One of a pair of rails, 820 mm apart, on which an oil-filled transformer of up to 4300 kg is rolled into its bay and then parked; each rail takes two wheels of 125 mm diameter and 64 mm width, or 4300 x 9.81 / 4 = 10.5 kN a wheel. Measured along the rail from the transformer's middle, the parked wheels stand at 410 mm to each side, the wall's inner face is 730 mm away toward the gate, the partition's flanges are 650 mm away on the other side, and a stop bar lies across both rails there from 467 to 507 mm, its underside 25 mm above the floor. The treads run level with the concrete floor, which has a rib under each rail, and one removable M12 x 90 bolt must keep the wheel from rolling back to the gate; we need 240 rails a year.

A wheel needs a hard track and a guide on both sides, and a channel gives both in one piece. The usual rolled channel of 80 mm has flanges 8 mm thick, which leave about 64 mm between them and the wheel no play. So this one is welded from a flat of 80 x 5 mm and two of 25 x 5 mm, with the seams in bevels on the outside, which keeps the corners square for the wheel. It is drilled, painted and cast into the floor, so that the concrete rib carries the 10.5 kN and the steel does not have to span.

- The channel is 80 x 30 x 5 mm. Its 70 mm inside leaves 3 mm on each side of a 64 mm wheel.
- The 5 mm web is sunk flush, so the wheels run at floor level. The flanges stand 25 mm above it, and the stop bar rests on them.
- The length is 1300 mm: 720 toward the gate, 10 short of the wall, and 580 the other way, past the stop.
- The chock bolt crosses 50 mm beyond the wheel's centre and 14 mm above the floor, which leaves about 1 mm to the wheel.
- One flange has a 13.5 mm hole and the other is tapped M12, so the bolt goes in from one side without a nut.
- Four headed studs of 10 x 50 mm hold the rail down. The web alone can't: it lies only 5 mm deep, and its smooth back and straight edges give the concrete no grip. The studs are welded along the middle of the web's back, 350 mm apart, before the rail is painted. They end 55 mm below the floor, and the rib's bars begin at 61.

CAD program (CadQuery, mm):

```python
"""Transformer rail. Along Y, with the transformer's middle at y = 0 and the gate toward -Y.
x = 0 is the rail's own middle, and z = 0 the web's underside, 5 below the floor."""

import cadquery as cq

ON_BASE = (True, True, False)
BOTH = (-1, 1)

CLEAR = {5: 5.5, 6: 6.6, 8: 9, 10: 11, 12: 13.5, 16: 17.5, 42: 43}
TRANSFORMER_X = 2190
WHEELBASE = 820
RAIL_W, RAIL_H, RAIL_T, RAIL_L, RAIL_X = 80, 30, 5, 1300, 2260
CHOCK_GAP = 50
CHOCK_BOLT_Z = 19
STUD_D, STUD_L, STUD_HEAD_D, STUD_HEAD_T, STUD_PITCH, STUDS = 10, 50, 19, 7, 350, 4


def channel(width, height, wall, length):
    """Channel along Y about its middle, its back on z = 0 and its flanges up."""
    inside = (
        cq.Workplane("XY", origin=(0, 0, wall))
        .box(width - 2 * wall, length, height - wall, centered=ON_BASE)
    )
    return cq.Workplane("XY").box(width, length, height, centered=ON_BASE).cut(inside)


piece = channel(RAIL_W, RAIL_H, RAIL_T, RAIL_L).translate((0, TRANSFORMER_X - RAIL_X, 0))
for side, d in zip(BOTH, (CLEAR[12], 12)):  # M12 in the far flange
    hole = (
        cq.Workplane("YZ", origin=(side * RAIL_W / 2, -WHEELBASE / 2 - CHOCK_GAP, CHOCK_BOLT_Z))
        .circle(d / 2)
        .extrude(-side * RAIL_T)
    )
    piece = piece.cut(hole)

# Headed studs on the web's back, which hold the rail down in the concrete: shanks, then heads
shank = STUD_L - STUD_HEAD_T
for d, start, length in ((STUD_D, 0, shank), (STUD_HEAD_D, shank, STUD_HEAD_T)):
    studs = (
        cq.Workplane("XY", origin=(0, TRANSFORMER_X - RAIL_X, -start))
        .rarray(1, STUD_PITCH, 1, STUDS)
        .circle(d / 2)
        .extrude(-length)
    )
    piece = piece.union(studs)

result = piece
```
